- Closes a round opening in a plastic drive housing. Behind it sits an angle sensor that service staff look at now and then.
- Depths are measured inward from the housing's outer face:
  - a flat recess, 40 mm across, 0.8 deep
  - a hole in its middle, 28 mm across at its inner end, which is at 6.0 with a free edge behind it; it widens outward by 1°
  - the sensor, 22 mm across, starts at 4.5
  - the sensor's mounting lugs cross the opening at 8.5
- It must go on by hand and come off with a small flat tool, many times, without damage.
- No load but wiping and knocks. It is in plain view.
- Each machine has two; 400 a year.

Removal without damage points to a snap fit with sloping catches, not square ones. The cap is a disc of 33 mm with four hooks that reach through the hole and spread behind its inner edge.

Each hook is 6 mm wide and 1 mm thick. Its catch overlaps the edge by 0.35 mm and slopes at 45°, so a pull on the disc bends the hook inward. The catch peaks 5.6 mm from the disc, so the strain is about 1.5 x 1 x 0.35 / 5.6² = 1.7 %, which PA12 takes repeatedly. The hooks stand outside the 22 mm sensor and end just short of its lugs.

The disc is 1.2 mm thick and stands 0.4 mm proud. Between its rim and the recess 3.5 mm stays free for a flat tool. A plain disc would lie flat on the recess floor right out to its rim, so the tool would find no gap and could not get under it. The underside therefore has a notch at the rim, in line with one hook: 6 mm wide, 0.6 high and 1.5 deep toward the middle. The rounding on the rim's outer edge is only 0.2. At 0.6 it would meet the notch in a knife edge; at 0.2 the rim keeps 1.2 - 0.6 - 0.2 = 0.4 mm over the tool. At 400 a year hooks with undercuts do not pay for a mould, so it is printed in nylon and painted.

CAD program (FreeCAD, mm):

```python
"""Axis cap. Four hooks with a 45 degree catch. The housing's outer face lies at z = -25, and +z points inward."""

import FreeCAD as App
import Part
from FreeCAD import Vector

HEAD_T = 50
CAP_RECESS = 0.8
CAP_D = 33
CAP_HOLE = 28
HOOK_W, HOOK_T, HOOK_Z, HOOK_CATCH = 6, 1, -19, 0.35
NOTCH_W, NOTCH_H, NOTCH_L = 6, 0.6, 1.5  # under the rim, for a flat tool

Z = Vector(0, 0, 1)

seat, skirt, barb = CAP_RECESS - HEAD_T / 2, CAP_HOLE / 2 - 0.15, CAP_HOLE / 2 + HOOK_CATCH
catch = HOOK_Z - 0.1
widest, top = catch + barb - skirt, catch + 2.5

hooks = Part.makeCylinder(skirt, catch - seat, Z * seat)
hooks = hooks.multiFuse([
    Part.makeCone(skirt, barb, widest - catch, Z * catch),
    Part.makeCone(barb, skirt - 0.25, top - widest, Z * widest),
])
hooks = hooks.cut(Part.makeCylinder(skirt - HOOK_T, top - seat + 2, Z * (seat - 1)))
block = Part.makeBox(HOOK_W, HOOK_W, HEAD_T / 4, Vector(skirt - HOOK_W / 2, -HOOK_W / 2, seat))
hooks = hooks.common(Part.makeCompound([block.rotated(Vector(), Z, a) for a in (45, 135, 225, 315)]))

cap = Part.makeCylinder(CAP_D / 2, 1.2, Z * (seat - 1.2))
cap = cap.makeFillet(0.2, [e for e in cap.Edges if e.CenterOfMass.z < seat - 1.1])
cap = cap.fuse(hooks)
notch = Part.makeBox(2 * NOTCH_L, NOTCH_W, NOTCH_H, Vector(CAP_D / 2 - NOTCH_L, -NOTCH_W / 2, seat - NOTCH_H))
cap = cap.cut(notch.rotated(Vector(), Z, 45))  # in line with a hook

result = cap.removeSplitter()
Part.show(result)
```
